Body of a hand-lever oil pump: it holds 0.5 L of oil and contains the cylinder, at up to 23 bar. 10,000 a year. Datum, in mm: piston axis and tank underside; x across, y forward, z up.
- Column: face y −42.5; M6 screws at x ±50, z 9 and 119.
- Piston Ø22 from below, crown stopping at z 38.2; Ø12.5 spring seated at z 39.7.
- Lever: 16 square, pin Ø8 at y 18, z −21.5, pulled down with 3 kN; rests 12° above horizontal.
- Round cover: bore 60, rim z −2.5, M3 screw at +x, z −6.5.
- Screw-in valves: inlet and outlet M10x1, 17.5 long, each on a 1 mm sealing ring; relief M12x1. Taper elbow M10x1 at −x, z 35.5. Strainer, drain plug: M8x1.
- Lid at z 131: M3 at x ±35.6, y −37.7 and x ±34.9, y 37.7.
- Front window: M2.5 at x ±11, z 32.5, 69, 105.5; holes at z 35.5, 102.5.

Oil, pressure and lever load all meet here, so cylinder, lugs and feet are one A380 die casting with no joints between them. At 10,000 a year the die and its slides should pay back.

The cylinder stands up from the floor. Its wall is about 3.2 mm at the top, so 2.3 MPa gives 2.3 × 11 / 3.2 = 8 MPa. A well beside it takes the inlet valve at the bottom and the relief valve at the top; the M12 thread lets the M10 valve through. One 5 mm drilling from the outlet port crosses the top of the bore and reaches the well.

Side walls are 3 mm at the rim and thicken downwards with 0.6° of draft. A pocket from the back cores the shelf beside the cylinder, which would otherwise be a thick lump. Each lug carries 1.5 kN over about 56 mm² beside the pin, 27 MPa mean. Bore, ports and threads are cut after casting.

The part in build123d (millimetres):

```python
"""Tank."""

from math import radians, tan
from build123d import *

TANK_W, TANK_D, TANK_H = 81, 85, 131
TANK_R, TANK_EDGE_R = 3, 2.5
SIDE_DRAFT, CORE_DRAFT, DRAFT = 0.6, 0.6, 2
BACK, FRONT = -TANK_D / 2, TANK_D / 2
PARTING = BACK + TANK_R
MOUTH_W, MOUTH_D, CORNER_BOSS, FLOOR = 75, 79, 4.7, 4
FOOT_SPAN, FOOT_PITCH, FOOT_Z, FOOT_W, FOOT_T = 100, 110, 9, 17, 7
FOOT_HOLE, FOOT_CBORE, FOOT_CBORE_DEPTH = 7, 11.5, 3  # for ISO 4762 M6
FEET = [(x, FOOT_Z + z) for x in (-FOOT_SPAN / 2, FOOT_SPAN / 2) for z in (0, FOOT_PITCH)]
LEDGE_H = 2.4
COLLAR_D, COLLAR_BORE, COLLAR_H = 59.8, 52, 10
CYLINDER_D, CYLINDER_MOUTH = 31, -8
BORE, BORE_END, LEAD_IN_D, LEAD_IN_L = 22, 38.2, 23.2, 2  # 22 H8; the outlet leaves at its very top, so that air is purged
SPRING_ROOM, ROOF = 13.2, 39.7
LUG_R, LUG_T, LUG_DRAFT = 9, 6.5, 1
STOP_FROM, STOP_W = 25, 22
PORT = 10
OUTLET_Z, OUTLET_X = 35.5, -40
OUTLET_DEPTH, TAP_SHORT, OIL_WAY, CROSS_L = 26.5, 1.5, 5, 56
PORT_BOSS, SHELF_W, SHELF_H, SHELF_T = 15, 28.5, 33, 3
WELL_X, WELL_Z, WELL_BOSS, WELL_CLEAR, WELL_DEPTH = 20, 51, 17.5, 22, 37.5
RELIEF_PORT, RELIEF_TAP = 12, 12.5  # M12x1, which lets the inlet valve through
GALLERY_Z, GALLERY_L, GALLERY_RIB = 7.5, 42, 13.5
PLUG = 8
PLUG_TAP = 9.5
PLUG_RECESS = 9
PLUG_SUNK = 3.5
STRAINER_Y, STRAINER_Z, STRAINER_BOSS, STRAINER_TAP, STRAINER_DRILL = -22, 17, 15, 5.7, 8.5
STRAINER_PORT = 8
PIVOT_Y, PIVOT_Z = 18, -21.5
BLOCK = 16
LEAN = 12
PIVOT = 8
PIVOT_PIN_L = 35
DOME_Z = -2.5
DOME_D = 62
DOME_T = 1
DOME_SCREW = 3
DOME_SCREW_AT = 4
DOME_TAP = 8
DOME_DRILL = 9
LID_SCREW_INSET = 4.8
LID_SCREW = 3
LID_TAP = 8
LID_DRILL = 10
WINDOW_Z, WINDOW_RUN = 69, 70
SIGHT_HOLE, SIGHT_PITCH = 5, 67
WINDOW_SCREW, WINDOW_SCREW_X, WINDOW_SCREW_PITCH = 2.5, 22, 36.5
WINDOW_TAP, WINDOW_DRILL, WINDOW_RIB_W, WINDOW_RIB_H, WINDOW_RIB_TOP = 6.8, 8, 5.5, 10.5, 110
TAP_DRILL = {2.5: 2.05, 3: 2.5, 8: 7, 10: 9, 12: 11}
ABOVE, BELOW = (Align.CENTER, Align.CENTER, Align.MIN), (Align.CENTER, Align.CENTER, Align.MAX)


def slope(angle):
    return tan(radians(angle))


def point(d, to=0):
    """Length of a 118 degree drill point between two diameters."""
    return (d - to) / 2 / slope(59)


WINDOW = Location(Plane((0, FRONT, WINDOW_Z), x_dir=(0, 0, 1), z_dir=(0, 1, 0)))
OUTLET = Location(Plane((OUTLET_X, 0, OUTLET_Z), x_dir=(0, 0, 1), z_dir=(-1, 0, 0)))
WELL = Pos(WELL_X, 0, WELL_Z)
DRAIN = Pos(WELL_X, BACK + PLUG_SUNK, GALLERY_Z) * Rot(90, 0, 0)
INTAKE = Pos(WELL_X, STRAINER_Y, STRAINER_Z)
DOME_FIXING = Pos(DOME_D / 2 - DOME_T, 0, DOME_Z - DOME_SCREW_AT) * Rot(0, 90, 0)
PIVOT_AXIS = Pos(0, PIVOT_Y, PIVOT_Z) * Rot(0, 90, 0)
LEVER = Pos(0, PIVOT_Y, PIVOT_Z) * Rot(LEAN - 90, 0, 0)
LID_SCREWS = [Pos(side * (TANK_W / 2 - (y - BACK) * slope(SIDE_DRAFT) - LID_SCREW_INSET), y)
              for side in (-1, 1) for y in (BACK + LID_SCREW_INSET, FRONT - LID_SCREW_INSET)]
WINDOW_SCREWS = GridLocations(WINDOW_SCREW_PITCH, WINDOW_SCREW_X, 3, 2).locations
SIGHT_HOLES = GridLocations(SIGHT_PITCH, 0, 2, 1).locations


def turned(*outline):
    """A solid of revolution about Z from (radius, z) corners."""
    with BuildPart() as solid:
        with BuildSketch(Plane.XZ):
            with BuildLine():
                Polyline(*outline, close=True)
            make_face()
        revolve(axis=Axis.Z)
    return solid.part


def drafted(outline, height, angle, edge_r=0):
    """An outline drawn up (or down) from z = 0 with draft, its far edge rounded."""
    with BuildPart() as solid:
        extrude(outline, height, dir=(0, 0, 1))
        draft(solid.faces().filter_by(Axis.Z, reverse=True), Plane.XY, angle if height > 0 else -angle)
        if edge_r:
            fillet(solid.edges().group_by(Axis.Z)[-1 if height > 0 else 0], edge_r)
    return solid.part


def oblong(width, run=WINDOW_RUN):
    with BuildSketch() as outline:
        SlotCenterToCenter(run, width)
    return outline.sketch


def disc(d):
    with BuildSketch() as outline:
        Circle(d / 2)
    return outline.sketch


def pad(width, depth, corner_r):
    with BuildSketch() as outline:
        RectangleRounded(width, depth, corner_r)
    return outline.sketch


def drilled(d, depth, flat=False):
    """The room that a drill leaves below z = 0."""
    return turned((0, 1), (d / 2, 1), (d / 2, -depth), (0, -depth - (0 if flat else point(d))))


def tapped(d, tap_depth, drill_depth):
    return drilled(d, tap_depth, flat=True) + drilled(TAP_DRILL[d], drill_depth)


def valve_port(depth):
    """An M10x1 hole with a flat floor for a valve's sealing ring."""
    return drilled(PORT, depth - TAP_SHORT, flat=True) + drilled(TAP_DRILL[PORT], depth, flat=True)


def tank_outline():
    with BuildSketch() as outline:
        Trapezoid(TANK_W, TANK_D, 90 - SIDE_DRAFT)
        fillet(outline.vertices(), TANK_R)
    return outline.sketch


def tank_mouth(boss=CORNER_BOSS):
    """The opening of tank and lid, which leaves a screw boss in each corner."""
    with BuildSketch() as mouth:
        Trapezoid(MOUTH_W, MOUTH_D - 2 * boss, 90 - SIDE_DRAFT)
        Trapezoid(MOUTH_W - 2 * boss, MOUTH_D, 90 - SIDE_DRAFT)
        fillet(mouth.vertices(), 0.47 * boss)
    return mouth.sketch


def fork():
    """Two pivot lugs, and the stop that the lever rests on: a raised piece of the collar, which ties them together."""
    with BuildPart() as lug:
        with BuildSketch(mode=Mode.PRIVATE) as root:
            Rectangle(LUG_T, 2 * (LUG_R - PIVOT_Z * slope(LUG_DRAFT)))
        add(drafted(root.sketch, PIVOT_Z - LUG_R, LUG_DRAFT))
        fillet(lug.edges().group_by(Axis.Z)[0].filter_by(Axis.X), LUG_R - 0.5)
    with BuildPart() as lugs:
        with Locations((0, COLLAR_D / 2)):
            add(drafted(pad(STOP_W, COLLAR_D - 2 * STOP_FROM, 1.5), PIVOT_Z, DRAFT))
        split(bisect_by=Plane(LEVER * Pos(0, -BLOCK / 2, 0) * Rot(90, 0, 0)))
        with Locations((0, PIVOT_Y)), GridLocations(BLOCK + LUG_T, 0, 2, 1):
            add(lug.part)
        Cone(COLLAR_D / 2 - 0.8, COLLAR_D / 2 - 0.1, LUG_R - PIVOT_Z, align=BELOW, mode=Mode.INTERSECT)
    return lugs.part


def rib_section(width, z):
    """A rib from the floor, rounded over a drilling at height z."""
    with BuildSketch() as section:
        Trapezoid(width + 2 * z * slope(1.5), z + width / 2, 88.5, align=(Align.CENTER, Align.MIN))
        fillet(section.vertices().group_by(Axis.Y)[-1], width / 2 - 0.5)
    return section.sketch


def oil_room():
    """The inside of the tank, less all that stands up from its floor."""
    spread = WINDOW_RIB_TOP * slope(CORE_DRAFT)
    with BuildSketch() as shelf:
        Circle(CYLINDER_D / 2 - 0.2)
        with Locations((OUTLET_X, BACK)):
            Rectangle(2 * SHELF_W, TANK_D)
        fillet(shelf.vertices().sort_by_distance((0, -CYLINDER_D / 2))[0], 1.5)
    with BuildPart() as room:
        with Locations((0, 0, TANK_H)):
            add(drafted(tank_mouth(), FLOOR - TANK_H, CORE_DRAFT, 0.8))
        # Cylinder, tied to the corner by a hollow shelf; the well, and the strainer's boss
        add(drafted(disc(CYLINDER_D), BORE_END + FLOOR + 1.5, DRAFT, 1.5), mode=Mode.SUBTRACT)
        add(drafted(shelf.sketch, SHELF_H, DRAFT, 1.5), mode=Mode.SUBTRACT)
        with Locations((WELL_X, 0)):
            add(drafted(disc(WELL_BOSS + 2 * WELL_Z * slope(1)), WELL_Z, 1), mode=Mode.SUBTRACT)
        with Locations((WELL_X, STRAINER_Y)):
            add(drafted(disc(STRAINER_BOSS + 2 * STRAINER_Z * slope(DRAFT)), STRAINER_Z, DRAFT), mode=Mode.SUBTRACT)
        # Ribs that carry the cross drilling and the gallery to the walls
        with BuildSketch(Plane.YZ):
            add(rib_section(PORT_BOSS, OUTLET_Z))
        extrude(amount=OUTLET_X, mode=Mode.SUBTRACT)
        with BuildSketch(Plane.XZ), Locations((WELL_X, 0)):
            add(rib_section(GALLERY_RIB, GALLERY_Z))
        extrude(amount=-BACK, mode=Mode.SUBTRACT)
        # Ribs that keep the window's screw holes blind
        with Locations((0, FRONT)), GridLocations(WINDOW_SCREW_X, 0, 2, 1):
            root = pad(WINDOW_RIB_W + 2 * spread, 2 * (WINDOW_RIB_H + spread), 2 + spread)
            add(drafted(root, WINDOW_RIB_TOP, CORE_DRAFT, 1), mode=Mode.SUBTRACT)
    return room.part


def back_pocket():
    with BuildPart() as pocket:
        with Locations(Pos(OUTLET_X + SHELF_W / 2, BACK, SHELF_H / 2) * Rot(-90, 0, 0)):
            add(drafted(pad(SHELF_W - 2 * SHELF_T, SHELF_H - 2 * FLOOR, 2.5), TANK_D / 2 + FLOOR, 1.4, 1))
    return pocket.part


def foot_holes():
    with BuildPart() as holes:
        with Locations(*[Pos(x, BACK, z) * Rot(-90, 0, 0) for x, z in FEET]):
            Cone(FOOT_HOLE / 2 + 0.15, FOOT_HOLE / 2, FOOT_T - FOOT_CBORE_DEPTH, align=ABOVE)
    return holes.part


def tank_casting():
    """The tank before its bore, ports and screw holes."""
    with BuildPart() as tank:
        extrude(tank_outline(), TANK_H)
        fillet(tank.edges().group_by(Axis.Z)[0], TANK_EDGE_R)
        # Feet, drafted both ways from the parting line
        with Locations(*[Pos(0, PARTING, FOOT_Z + z) * Rot(-90, 0, 0) for z in (0, FOOT_PITCH)]):
            add(drafted(oblong(FOOT_W, FOOT_SPAN), FOOT_T - TANK_R, DRAFT, 0.6))
            add(drafted(oblong(FOOT_W, FOOT_SPAN), -TANK_R, DRAFT))
        with Locations(*[Pos(x, BACK + FOOT_T, z) * Rot(-90, 0, 0) for x, z in FEET]):
            Cone(FOOT_CBORE / 2 - 0.3, FOOT_CBORE / 2, FOOT_CBORE_DEPTH, align=BELOW, mode=Mode.SUBTRACT)
        add(foot_holes(), mode=Mode.SUBTRACT)
        add(oil_room(), mode=Mode.SUBTRACT)
        # Ledge and collar for the dome, and the cylinder's mouth
        add(turned((COLLAR_BORE / 2, 0), (DOME_D / 2, 0), (DOME_D / 2 - 0.2, -LEDGE_H), (COLLAR_D / 2, -LEDGE_H),
                   (COLLAR_D / 2 - 0.2, 1.5 - COLLAR_H), (COLLAR_D / 2 - 1, -COLLAR_H), (COLLAR_BORE / 2 + 0.5, -COLLAR_H)))
        Cone(CYLINDER_D / 2 - 0.5, CYLINDER_D / 2, -CYLINDER_MOUTH, align=BELOW)
        # Rib for the dome's screw, and a pocket that cores the shelf from the back
        with Locations(((CYLINDER_D + COLLAR_BORE) / 4, 0)):
            add(drafted(pad(14, 7, 1), -COLLAR_H, 3))
        add(back_pocket(), mode=Mode.SUBTRACT)
        with Locations(DRAIN):
            Cone(PLUG_RECESS / 2, PLUG_RECESS / 2 + 0.2, PLUG_SUNK, align=ABOVE, mode=Mode.SUBTRACT)
        add(fork())
    return tank.part


with BuildPart() as tank:
    add(tank_casting())
    add(turned((0, CYLINDER_MOUTH), (LEAD_IN_D / 2, CYLINDER_MOUTH), (BORE / 2, CYLINDER_MOUTH + LEAD_IN_L),
               (BORE / 2, BORE_END), (SPRING_ROOM / 2, BORE_END), (SPRING_ROOM / 2, ROOF), (0, ROOF)), mode=Mode.SUBTRACT)
    with Locations(WELL):
        add(tapped(RELIEF_PORT, RELIEF_TAP, WELL_CLEAR), mode=Mode.SUBTRACT)
        add(valve_port(WELL_DEPTH), mode=Mode.SUBTRACT)
        add(drilled(OIL_WAY, WELL_Z - GALLERY_Z), mode=Mode.SUBTRACT)
    with Locations(OUTLET):
        add(valve_port(OUTLET_DEPTH), mode=Mode.SUBTRACT)
        add(drilled(OIL_WAY, CROSS_L), mode=Mode.SUBTRACT)
    with Locations(INTAKE):
        add(tapped(STRAINER_PORT, STRAINER_TAP, STRAINER_DRILL), mode=Mode.SUBTRACT)
    with Locations(DRAIN):
        add(tapped(PLUG, PLUG_TAP, GALLERY_L), mode=Mode.SUBTRACT)
    with Locations(PIVOT_AXIS):
        Cylinder(PIVOT / 2, PIVOT_PIN_L, mode=Mode.SUBTRACT)
    with Locations(DOME_FIXING):
        add(tapped(DOME_SCREW, DOME_TAP, DOME_DRILL), mode=Mode.SUBTRACT)
    with Locations((0, 0, TANK_H)), Locations(*LID_SCREWS):
        add(tapped(LID_SCREW, LID_TAP, LID_DRILL), mode=Mode.SUBTRACT)
    with Locations(WINDOW), Locations(*WINDOW_SCREWS):
        add(tapped(WINDOW_SCREW, WINDOW_TAP, WINDOW_DRILL), mode=Mode.SUBTRACT)
    with Locations(WINDOW), Locations(*SIGHT_HOLES):
        Hole(SIGHT_HOLE / 2, WINDOW_RIB_H)
    with Locations(*[Pos(x, BACK, z) * Rot(90, 0, 0) for x, z in FEET]):
        Hole(FOOT_HOLE / 2, FOOT_T)

result = tank.part
```
